Wires cross a robot joint through its motor shaft, which spins at 3,000 rpm. This part shields them from the shaft and carries the slow output's angle to an encoder ring at the rear. Along the axis from the output face, it is held in a flange's 14 mm bore from −3 to 5.5 mm. A lip seal for a 15 mm shaft, turning with the motor, rubs on it from 34.5 to 37.5. The shaft's bore is 16 mm, from 38.5 to 89.5. A ball bearing of 15 mm bore sits from 90.2 to 94.2, and the encoder ring, of 14 mm bore, rests on a 0.2 mm shim at 94.5, always at the same angle. A circuit board begins at 100. A 3.5 mm cable, a 2.2 mm cable and a plug of 5 × 4 mm must pass. The joint holds grease. Quantity: 4,500 a year.

At 3,000 rpm the seal rubs on the 15 mm surface at 2.4 m/s, so bare aluminium would wear. I turn the part from drawn 7075 tube, mask both ends, hard anodise it 0.05 mm thick and grind the outside to size last, taking only 0.01 mm a side so that the coat stays. Ground first, it would grow by 0.05 mm in diameter and no longer enter the bearing.

The shaft's 16 mm bore limits the outside. At 14.99 mm the tube clears it by 0.5 mm all round and fits the bearing closely. A 2 mm wall leaves an 11 mm bore, which passes both cables and the plug.

The foot is 14.04 mm, pressed into the flange with 0.04 mm of interference up to a shoulder. The rear end steps down to 13.98 mm at 94.5, where the shim and encoder ring rest. A flat on that end sets the ring's angle, and a thread takes a nut that clamps it. With 0.02 mm of play at the flat and 0.02 mm in its bore, the ring can still turn up to 0.7° either way before it is clamped, so the flat alone doesn't keep it always at the same angle. Whoever fits it must hold it clockwise against the flat while tightening the nut, and set the joint's zero again whenever the ring has been off. The tube ends at 98.8, below the board.

CAD program (build123d, mm):

```python
"""Large cable tube. The output encoder ring is clocked by the flat, and a nut on the threaded end clamps it to the shoulder."""

from math import hypot
from types import SimpleNamespace as Sizes
from build123d import *

LEAD = 0.5  # lead-in chamfer
EDGE = 0.3  # broken edge
TIGHT = 0.04  # interference of a press fit
TRUE = 0.01  # clearance of the one pilot between the wave generator and the circular spline, and of the cable tube in its bearing
SEAT_PLAY = 0.02
LARGE = Sizes(
    name="Large", r=45, length=110, port_z=61, port_x=54,
    wall=4, seat_wall=4.5, arm_wall=3, elbow_collar=13, flange_channel=(),
    pilot_d=56, ring_r=34, ring_screw=(4, 12), ring_depth=10.5, ring_t=13, face_seal=75, arm_seal=75,  # screw ring of the output
    gear=20, cup_d=50, cup_length=29, teeth_w=7.5, rated=52, peak=107,  # gear set
    spline_d=61, spline_t=4, case_d=62, race_d=54, race_t=8, scallops=(),  # its rings
    boss_t=3, boss_r=12.5, boss_screw=(5, 25), boss_pin=(3, 8), boss_pin_r=14.5, race_pin_r=21,  # flexspline boss
    web_screw=("Web screw", 35), carrier_screw=("Carrier screw", 40), carrier_angles=(15, 75, 105, 165, 195, 255, 285, 345), pin_angle=180,
    stator_d=60, rotor_d=38, rotor_bore=24, stack=17, motor="0.9 Nm, 6 A", bearing="6804", rear_gap=1.5,
    spring_t=0.6, spring_w=3,  # wave washer behind the rear bearing
    brake_d=54, brake="1.2 Nm", brake_screw=(2.5, 16), tube_bearing="6702",
    arm_screws=(27, 18),  # from the middle of the side face, along the joint and across it
    grams=dict(outer=135, inner=170, case=75, spline=115, cup=35, cam=95, core=165, winding=110, rotor=90, brake=190, disc=15, spring=1.3))
SMALL = Sizes(
    name="Small", r=40, length=98, port_z=53, port_x=49,
    wall=3, seat_wall=3, arm_wall=2.5, elbow_collar=9, flange_channel=(40, 71),
    pilot_d=46, ring_r=29, ring_screw=(3, 10), ring_depth=7.5, ring_t=9.5, face_seal=65, arm_seal=72,
    gear=14, cup_d=36, cup_length=23.5, teeth_w=6, rated=10, peak=36,
    spline_d=48, spline_t=3, case_d=46, race_d=36, race_t=3.5, scallops=(22.5, 67.5, 112.5, 202.5, 247.5, 292.5, 337.5),
    boss_t=2.5, boss_r=9.25, boss_screw=(3, 20), boss_pin=(2, 6), boss_pin_r=10.5, race_pin_r=14.5,
    web_screw=("Short web screw", 25), carrier_screw=("Short carrier screw", 35), carrier_angles=(0, 90, 180, 270), pin_angle=157.5,
    stator_d=50, rotor_d=29, rotor_bore=19, stack=8, motor="0.25 Nm, 2 A", bearing="6803", rear_gap=4,
    spring_t=0.4, spring_w=2,
    brake_d=40, brake="0.3 Nm", brake_screw=(2.5, 12), tube_bearing="6701",
    arm_screws=(25, 14),
    grams=dict(outer=70, inner=75, case=40, spline=72, cup=18, cam=40, core=55, winding=65, rotor=30, brake=88, disc=15, spring=0.5))
BEARINGS = {"6804": (20, 23.8, 32, 7), "6803": (17, 19.9, 26, 5), "6702": (15, 17.2, 21, 4), "6701": (12, 14.2, 18, 4)}  # bore, inner ring, outside, width
LIP = 6.7
LIP_T = 7.5
WEB_T = 5
FLANGE_T = 7
PILOT_T = 3
RACE_RECESS = 1.5
RACE_TOP = 16
SPLINE_PROUD = 1.5
LIP_SEAL_T = 3  # grease seal in the wave generator's nose
PLATE_T = 4.5
PLATE_SPIGOT = 2
PLATE_SHOULDER = 1.5
END_TURN = 3.5
COIL_GAP = 0.5
SPRING_GAP = 1.2
HUB_FLOOR = 1.4
HUB_WALL = 2
CAM_SEAT = 8
TAIL = 10
FLAT = 0.5
TUBE_WALL = 2
BRAKE_T = 14.5
RING_SEAT = 0.5
TRACK_TOP = 4.5
POST_H = 6
RACE_Z = FLANGE_T - RACE_RECESS
for s in (LARGE, SMALL):
    s.room_r, s.seat_r, s.mouth_r = s.r - s.wall, s.r - s.seat_wall, s.r - LIP
    s.seal_r, s.plate_r, s.floor_r = s.seat_r + LEAD, s.mouth_r - 0.4, s.mouth_r - 0.1
    s.web_screw_r = s.r - 10
    s.gear_r, s.gear_top = s.web_screw_r + 3.5, RACE_TOP + s.cup_length
    s.web_top = s.gear_top - SPLINE_PROUD
    s.web_z = s.web_top - WEB_T
    s.case_top = s.web_z - s.spline_t
    s.room_z, s.room_top = s.web_top + 5, s.length - LIP_T - (LIP - s.wall)
    s.journal_d, s.shoulder_d, s.bearing_d, s.bearing_w = BEARINGS[s.bearing]
    s.tube_d, _, s.tube_bearing_d, s.tube_bearing_w = BEARINGS[s.tube_bearing]
    s.front_z = s.gear_top + PLATE_SHOULDER
    s.shaft_z = s.front_z - CAM_SEAT
    s.grease_z = s.shaft_z - 1 - LIP_SEAL_T
    s.carrier_z = s.web_top + PLATE_T
    s.stack_z = s.carrier_z + PLATE_SPIGOT + COIL_GAP + END_TURN
    s.stack_top = s.stack_z + s.stack
    s.rear_z, s.coil_room = s.stack_top + s.rear_gap, s.stack_top + END_TURN + COIL_GAP
    s.brake_z = s.rear_z + s.bearing_w
    s.hub_d, s.hub_top = s.bearing_d + 2 * HUB_WALL, s.brake_z + SPRING_GAP + HUB_FLOOR
    s.brake_top = s.brake_z + BRAKE_T
    s.shaft_top, s.shaft_bore, s.tail_d = s.brake_z + TAIL, s.tube_d + 1, s.journal_d - 1
    s.flats, s.tube_end_d = s.tail_d - 2 * FLAT, s.tube_d - 1
    s.tube_bearing_z, s.tube_top = s.brake_top + RING_SEAT - EDGE - s.tube_bearing_w, s.brake_top + TRACK_TOP + EDGE
    s.board_z = s.brake_top + POST_H


def chamfered(corners):
    """An outline from its corners (r, z); a third number chamfers that corner."""
    points = []
    for k, (r, z, *size) in enumerate(corners):
        if not size:
            points.append((r, z))
            continue
        for other in (corners[k - 1], corners[(k + 1) % len(corners)]):
            share = size[0] / hypot(other[0] - r, other[1] - z)
            points.append((r + (other[0] - r) * share, z + (other[1] - z) * share))
    return points


def half_section(corners):
    """The sketch that is revolved about z."""
    with BuildSketch(Plane.XZ) as section:
        with BuildLine():
            Polyline(*chamfered(corners), close=True)
        make_face()
    return section.sketch


def cable_tube_section(s, stock=0):
    """Stock is left on the outside, where the lip seal runs and the bearing sits, for grinding."""
    bore, outside, foot, seat = s.tube_d / 2 - TUBE_WALL, (s.tube_d - TRUE) / 2 + stock, (s.tube_end_d + TIGHT) / 2, (s.tube_end_d - SEAT_PLAY) / 2
    shoulder = s.brake_top + RING_SEAT
    return [(bore, -PILOT_T, EDGE), (foot, -PILOT_T, EDGE), (foot, RACE_Z), (outside, RACE_Z), (outside, shoulder, 0.2), (seat, shoulder), (seat, s.tube_top, EDGE), (bore, s.tube_top, EDGE)]


def tube_flat(s):
    return s.tube_end_d / 2 - FLAT


s = LARGE

with BuildPart() as tube:
    revolve(half_section(cable_tube_section(s)), Axis.Z)
    with Locations((tube_flat(s) - SEAT_PLAY, 0, s.brake_top + RING_SEAT)):
        Box(2, s.tube_d, TRACK_TOP, align=(Align.MIN, Align.CENTER, Align.MIN), mode=Mode.SUBTRACT)

result = tube.part
```
